This piece closes the output end of a small electric motor, carries its front bearing and bolts it to the machine. Heights run from the machine's mounting face, positive toward the machine.

- Machine: bore 38.1 mm, for a standard pilot 1.6 mm high; four M4 screws on a 47.14 mm square, with 7 mm heads behind
- Stator: end face at -11, bore 35 mm; coil ends reach -3.8, between octagons 39.2 and 50.8 mm across flats
- Bearing: 26 mm outside, from -12.8 to -4.8; it must slide, with a 1.3 mm spring and shim pack in front
- Rotor: starts at -13.8
- Shaft: 8 mm
- Four M3 tie screws at (25.6, 16.4) and every quarter turn; heads 5.6 x 2.4 mm stay below the mounting face
- Loads: 113 N across the bearing, 43 N along it, 2 N m about the axis
- 20,000 a year

The bearing has to be concentric with the stator's bore, and the outside is full of pockets and hollows. I die-cast the cap in A380 and turn the faces that locate something, with 0.4 mm of stock on them.

A 34.97 mm spigot, 1.8 mm long, enters the stator and stops 1 mm short of the rotor. The bearing seat inside it is 26.01 mm, so the ring can slide. Its shoulder lies at -3.5, which leaves the 1.3 mm for spring and shim.

The flange is 57.2 mm square and 5 mm thick. Behind it the corners are hollowed to a 4.4 mm radius round each mounting screw, which clears the 7 mm heads. The tie screws sit in side-open pockets 3.2 mm deep, so their heads end 0.8 mm below the face.

The 38.08 mm pilot has its root 0.2 mm below the face, in a cast ring, so a plate with a sharp-edged bore still seats flat.

The part in FreeCAD (millimetres):

```python
"""Front cap."""

import math
import FreeCAD as App
import Part
from FreeCAD import Vector

FLANGE = 57.2
FLANGE_T = 5
FLANGE_R = 3
MOUNT_PITCH = 47.14  # NEMA 23
MOUNT_D = 5
MOUNT_SINK_D = 6
PILOT_D = 38.08  # NEMA 23, 38.1 h8
PILOT_H = 1.6
PILOT_RELIEF = 0.2  # its root is turned this far below the face, and is no rounder
MOAT_D = 48  # cast ring round the pilot
MOAT_DEEP = 0.5
DISH_D = 28  # recess in the pilot
DISH_FLOOR_D = 26
DISH_DEEP = 1.2
WELL_D = 22
WELL_Z = -0.6
DIMPLE_D = 3
DIMPLE_PITCH = 14
DIMPLE_DEEP = 1.2
SHAFT_HOLE_D = 9.5
BODY = 56.6
RELIEF_AT = 19.2  # the hollow corners clear the mounting screws
RELIEF_R = 4.4
LOBE_R = 2.2
TIE_AT = (25.6, 16.4)
TIE_HOLE_D = 3.3
TIE_POCKET_W = 6.8
TIE_POCKET_DEEP = 3.2
FRONT_L = 11
STOCK = 0.4  # left on cast faces that are machined
DRAFT_OUT = 1.5
DRAFT_IN = 2.5
ROOM_AF = 51.9  # octagonal room for the coil ends
ROOM_R, CAST_R = 2, 0.6
FRONT_ROOM_DEEP = 7.5
SPIGOT_D = 34.97  # registers in the stator's bore
SPIGOT_H = 1.8
SPIGOT_RELIEF = 0.3
LEAD_IN, SMALL_LEAD = 0.4, 0.3
NOSE_R = 0.4  # turned inside corners
SEAT_D = 26.01  # H7; the bearing's outer ring slides in it
SHOULDER_D = 21
SHOULDER_DEEP = 0.6
FRONT_SEAT_Z = -3.5
STACK_TOP = -FRONT_L
TIE_HOLES = [(TIE_AT[0], TIE_AT[1]), (-TIE_AT[1], TIE_AT[0]), (-TIE_AT[0], -TIE_AT[1]), (TIE_AT[1], -TIE_AT[0])]
ORIGIN, X_AXIS, Z_AXIS = Vector(0, 0, 0), Vector(1, 0, 0), Vector(0, 0, 1)


def turned(point, angle):
    """A point of the plane turned about the origin; a corner radius after it is kept."""
    c, s = math.cos(math.radians(angle)), math.sin(math.radians(angle))
    return (point[0] * c - point[1] * s, point[0] * s + point[1] * c, *point[2:])


def outline(corners, z=0):
    """A closed wire at height z from corners (x, y) or (x, y, radius)."""
    points = [Vector(c[0], c[1], z) for c in corners]
    radii = [c[2] if len(c) > 2 else 0 for c in corners]
    count = len(points)
    bends = []
    for i, (corner, radius) in enumerate(zip(points, radii)):
        if not radius:
            bends.append((corner, None, corner))
            continue
        a = (points[i - 1] - corner).normalize()
        b = (points[(i + 1) % count] - corner).normalize()
        half = a.getAngle(b) / 2
        run = radius / math.tan(half)
        middle = corner + (a + b).normalize() * (radius / math.sin(half) - radius)
        bends.append((corner + a * run, middle, corner + b * run))
    edges = []
    for i, (start, middle, end) in enumerate(bends):
        if middle is not None:
            edges.append(Part.Arc(start, middle, end).toShape())
        following = bends[(i + 1) % count][0]
        if (following - end).Length > 1e-6:
            edges.append(Part.LineSegment(end, following).toShape())
    return Part.Wire(edges)


def inset(corners, distance):
    """Counterclockwise corners moved inwards, with their arcs kept concentric."""
    moved = []
    for i, corner in enumerate(corners):
        before, after = corners[i - 1], corners[(i + 1) % len(corners)]
        u = Vector(corner[0] - before[0], corner[1] - before[1], 0).normalize()
        v = Vector(after[0] - corner[0], after[1] - corner[1], 0).normalize()
        scale = distance / (1 + u.dot(v))
        radius = corner[2] if len(corner) > 2 else 0
        if radius:
            radius += -distance if u.cross(v).z > 0 else distance
        moved.append((corner[0] - (u.y + v.y) * scale, corner[1] + (u.x + v.x) * scale, radius))
    return moved


def octagon(across, radius=0):
    return [turned((across / 2, across / 2 * math.tan(math.pi / 8), radius), 45 * k) for k in range(8)]


def rectangle(x0, x1, y0, y1, radius=0):
    return [(x0, y0, radius), (x1, y0, radius), (x1, y1, radius), (x0, y1, radius)]


def lean(height, draft):
    return abs(height) * math.tan(math.radians(draft))


def drafted(corners, z0, z1, draft):
    """The outline, laid at z0 and drawn to z1, narrowing on its way."""
    end = inset(corners, lean(z1 - z0, draft))
    return Part.makeLoft([outline(corners, z0), outline(end, z1)], True, True)


def spun(corners):
    """The solid of a section of (radius, z) corners about the z axis."""
    section = Part.Face(outline(corners)).rotated(ORIGIN, X_AXIS, 90)
    solid = section.revolve(ORIGIN, Z_AXIS, 360)
    if solid.Volume < 0:
        solid.reverse()
    return solid


def body_corners(size=BODY):
    half = size / 2
    return [turned(c, 90 * k) for k in range(4) for c in ((half, RELIEF_AT, LOBE_R), (RELIEF_AT, RELIEF_AT, RELIEF_R), (RELIEF_AT, half, LOBE_R))]


def boss_section(face_z, floor_z, seat_z, way):
    """The cast bearing boss of a cap; way is +1 where it points to +z."""
    tip = face_z + way * (SPIGOT_H + STOCK)
    outer, inner = SPIGOT_D / 2 + STOCK, SEAT_D / 2 - STOCK
    foot, sunk = outer + lean(tip - floor_z, DRAFT_IN), floor_z - way * CAST_R
    boss = [(0, sunk), (foot + 2 * CAST_R, sunk), (foot + 2 * CAST_R, floor_z), (foot, floor_z, CAST_R), (outer, tip), (0, tip)]
    floor = seat_z + way * STOCK
    pocket = [(0, tip), (inner, tip), (inner - lean(tip - floor, DRAFT_IN), floor, CAST_R), (0, floor)]
    return boss, pocket


def room(rim, floor, draft=DRAFT_IN):
    """The octagonal hollow of a casting, with a round edge at its floor."""
    hollow = drafted(octagon(ROOM_AF, ROOM_R), rim, floor, draft)
    return hollow.makeFillet(CAST_R, [e for e in hollow.Edges if abs(e.CenterOfMass.z - floor) < 1e-3])


def register_cuts(face_z, seat_z, way):
    """What the lathe takes from the inside of a cap: the rim's face, the spigot, the bearing seat and the shaft's hole."""
    spigot, seat, tip, air = SPIGOT_D / 2, SEAT_D / 2, face_z + way * SPIGOT_H, face_z + way * 5
    foot, shoulder, through = face_z - way * SPIGOT_RELIEF, seat_z - way * SHOULDER_DEEP, seat_z - way * 8
    return [(0, air), (FLANGE, air), (FLANGE, face_z), (spigot + 6, face_z), (spigot + 3, foot), (spigot, foot, NOSE_R), (spigot, tip - way * SMALL_LEAD), (spigot - SMALL_LEAD, tip),
            (seat + LEAD_IN, tip), (seat, tip - way * LEAD_IN), (seat, seat_z, 0.2), (SHOULDER_D / 2, seat_z), (SHOULDER_D / 2, shoulder), (SHAFT_HOLE_D / 2, shoulder), (SHAFT_HOLE_D / 2, through), (0, through)]


def front_cap_casting():
    rim, floor = STACK_TOP - STOCK, STACK_TOP + FRONT_ROOM_DEEP
    boss, pocket = boss_section(STACK_TOP, floor, FRONT_SEAT_Z, -1)
    pilot, slope = PILOT_D / 2 + STOCK, lean(PILOT_H + MOAT_DEEP, 2 * DRAFT_IN)
    cap = drafted(rectangle(-FLANGE / 2, FLANGE / 2, -FLANGE / 2, FLANGE / 2, FLANGE_R), -FLANGE_T, STOCK, DRAFT_OUT)
    cap = cap.fuse(drafted(body_corners(BODY + 2 * lean(FRONT_L - FLANGE_T, DRAFT_OUT)), -FLANGE_T, rim, DRAFT_OUT)).removeSplitter()
    cap = cap.cut(room(rim, floor))
    cap = cap.fuse(spun(boss)).removeSplitter()
    cap = cap.cut(spun(pocket))
    # Moat, pilot and the stepped recess round the shaft
    cap = cap.cut(spun([(0, 1), (MOAT_D / 2 + 0.2, 1), (MOAT_D / 2 - 0.1, -MOAT_DEEP), (0, -MOAT_DEEP)]))
    cap = cap.fuse(spun([(0, -1), (pilot + slope, -1), (pilot + slope, -MOAT_DEEP), (pilot, PILOT_H), (0, PILOT_H)])).removeSplitter()
    cap = cap.cut(spun([(0, PILOT_H), (DISH_D / 2, PILOT_H), (DISH_FLOOR_D / 2, PILOT_H - DISH_DEEP), (WELL_D / 2, PILOT_H - DISH_DEEP), (WELL_D / 2 - 0.3, WELL_Z), (0, WELL_Z)]))
    for x in (-DIMPLE_PITCH / 2, DIMPLE_PITCH / 2):
        cap = cap.cut(Part.makeCone(DIMPLE_D / 2 - 0.2, DIMPLE_D / 2, DIMPLE_DEEP, Vector(x, 0, WELL_Z - DIMPLE_DEEP)))
    # Open pockets for the heads of the tie screws
    x, y, half = *TIE_AT, TIE_POCKET_W / 2
    pocket = drafted([(x - half, y - half, half), (FLANGE, y - half), (FLANGE, y + half), (x - half, y + half, half)], -TIE_POCKET_DEEP, 1, -2 * DRAFT_IN)
    for k in range(4):
        cap = cap.cut(pocket.rotated(ORIGIN, Z_AXIS, 90 * k))
    return cap


pilot = PILOT_D / 2
cap = front_cap_casting()
cap = cap.cut(spun(register_cuts(STACK_TOP, FRONT_SEAT_Z, -1)))
# The pilot's root lies in the moat, so a plate with a sharp bore seats on the flange
cap = cap.cut(spun([(pilot - LEAD_IN - 1, PILOT_H + 1), (pilot, PILOT_H - LEAD_IN), (pilot, -PILOT_RELIEF, PILOT_RELIEF), (pilot + 2, -PILOT_RELIEF), (pilot + 2, 0),
                    (FLANGE, 0), (FLANGE, PILOT_H + 1)]))
sink = (MOUNT_SINK_D - MOUNT_D) / 2
for x in (-MOUNT_PITCH / 2, MOUNT_PITCH / 2):
    for y in (-MOUNT_PITCH / 2, MOUNT_PITCH / 2):
        cap = cap.cut(Part.makeCylinder(MOUNT_D / 2, FLANGE_T, Vector(x, y, -FLANGE_T)))
        cap = cap.cut(Part.makeCone(MOUNT_D / 2, MOUNT_SINK_D / 2, sink, Vector(x, y, -sink)))
for x, y in TIE_HOLES:
    cap = cap.cut(Part.makeCylinder(TIE_HOLE_D / 2, FRONT_L + 2, Vector(x, y, STACK_TOP - 1)))

result = cap.removeSplitter()
Part.show(result)
```
